Between the robot's vertical slide and its screwdriving head goes one plate, which has to locate the head. Datum: middle of the slide's hole pattern; positions are (across, up), seen from the front.

- Slide: two cheeks with M4 threads at ±41.5 across, heights 0, ±21, ±42. Screws go in from the front. A fixed cover lies 8 mm behind the cheeks' front faces.
- Tool plate, on the front: M4 screws at ±19 across, heights -47, 23, 93; 5 mm dowels at (19, -12) and (-19, 58). It must return to the same place after removal.
- Stop block, on the front: M4 screws at (32, -55) and (32, -45).
- Cylinder bracket, on the front: M4 threads at (32, 109) and (41, 109), screwed from behind.

The bit, 58 mm in front, pushes back with up to 120 N. Buyers also hang 3 kg of their own tooling here with M5 screws. 200 a year.

All the patterns fit on one flat plate of 94 x 180 mm, so I mill it from 6061-T6 and ream the dowel holes in the same part.

It is 8 mm thick. That sinks the slide's M4 heads 4.5 mm, flush under whatever is mounted in front, and leaves 3.5 mm to clamp. It also gives the tool plate's and stop block's screws 8 mm of thread. The bit's push makes 120 x 58 = 7 N m; across the row with most holes that is about 10 MPa.

The two dowels stand on a diagonal, 80 mm apart, pressed into this plate, so the tool plate comes off and goes back without re-teaching.

The cylinder bracket's screws pass through from behind. Their 4 mm heads fit in the 8 mm before the cover.

Six M5 threads through the full 8 mm, three down each side at ±35, take the buyers' tooling from the front, with the plate still on the slide. Plain 5.5 mm holes would miss the need: an M5 screw from the front finds no thread in them, only a nut held in the 8 mm before the cover, and one from behind goes in only with the plate off the slide, where the M4 screws' 0.5 mm of play loses the taught place. The buyers' screws may stand out no more than 5 mm behind, which leaves 3 mm to the cover.

The model, in OpenSCAD:

```openscad
// Front plate. Origin: on the bit's axis, 58 in front of the plate's front face and 242 below the middle of the slide's hole pattern; x runs across, y to the back, z up.

$fn = 96;
eps = 0.01;

// M4 screws
M4 = 4;
CLEARANCE = 4.5;
COUNTERBORE = 8;
DOWEL_GRIP = 0.012;

function grid(xs, zs) = [for (x = xs, z = zs) [x, z]];
function both(value, middle = 0) = [middle - value, middle + value];
function row(count, pitch, middle = 0) = [for (k = [0 : count - 1]) middle + (k - (count - 1) / 2) * pitch];

Z_HALF = 46;
SLIDE_MIDDLE = 242;
FRONT_PLATE_Y = [58, 66];
FRONT_PLATE_Z = [182, 362];
THICKNESS = FRONT_PLATE_Y[1] - FRONT_PLATE_Y[0];
CYLINDER_BRACKET_Z = [346, 356];

// Hole positions as [x, z]
FRONT_PLATE_SCREWS = grid(both(41.5), row(5, 21, SLIDE_MIDDLE));
TOOL_PLATE_SCREWS = grid(both(19), [195, 265, 335]);
TOOL_DOWELS = [[19, 230], [-19, 300]];
CYLINDER_BRACKET_SCREWS = grid([32, 41], [(CYLINDER_BRACKET_Z[0] + CYLINDER_BRACKET_Z[1]) / 2]);
STOP_BLOCK_SCREWS = grid([32], [187, 197]);

// A plate with rounded corners, upright between the two depths of FRONT_PLATE_Y.
module plate(radius) {
    height = FRONT_PLATE_Z[1] - FRONT_PLATE_Z[0];
    translate([0, FRONT_PLATE_Y[1], FRONT_PLATE_Z[0] + height / 2])
        rotate([90, 0, 0])
            linear_extrude(THICKNESS)
                offset(r = radius) offset(delta = -radius)
                    square([2 * (Z_HALF + 1), height], center = true);
}

// Holes from the front face, with a lead-in chamfer at the mouth.
module bore(d, points, depth = THICKNESS + eps, lead = 0) {
    for (p = points)
        translate([p[0], FRONT_PLATE_Y[0], p[1]])
            rotate([-90, 0, 0]) {
                translate([0, 0, -eps])
                    cylinder(h = depth + eps, d = d);
                if (lead > 0)
                    translate([0, 0, -eps])
                        cylinder(h = lead + 2 * eps, r1 = d / 2 + lead + eps, r2 = d / 2 - eps);
            }
}

difference() {
    plate(2);
    bore(CLEARANCE, FRONT_PLATE_SCREWS);
    bore(COUNTERBORE, FRONT_PLATE_SCREWS, depth = 4.5);
    bore(M4, TOOL_PLATE_SCREWS);
    bore(M4, STOP_BLOCK_SCREWS);
    bore(CLEARANCE, CYLINDER_BRACKET_SCREWS);
    bore(5 - DOWEL_GRIP, TOOL_DOWELS, lead = 0.3);
    bore(5, grid(both(35), [299, 320, 341]));  // M5 threads for the buyers' tooling
}
```
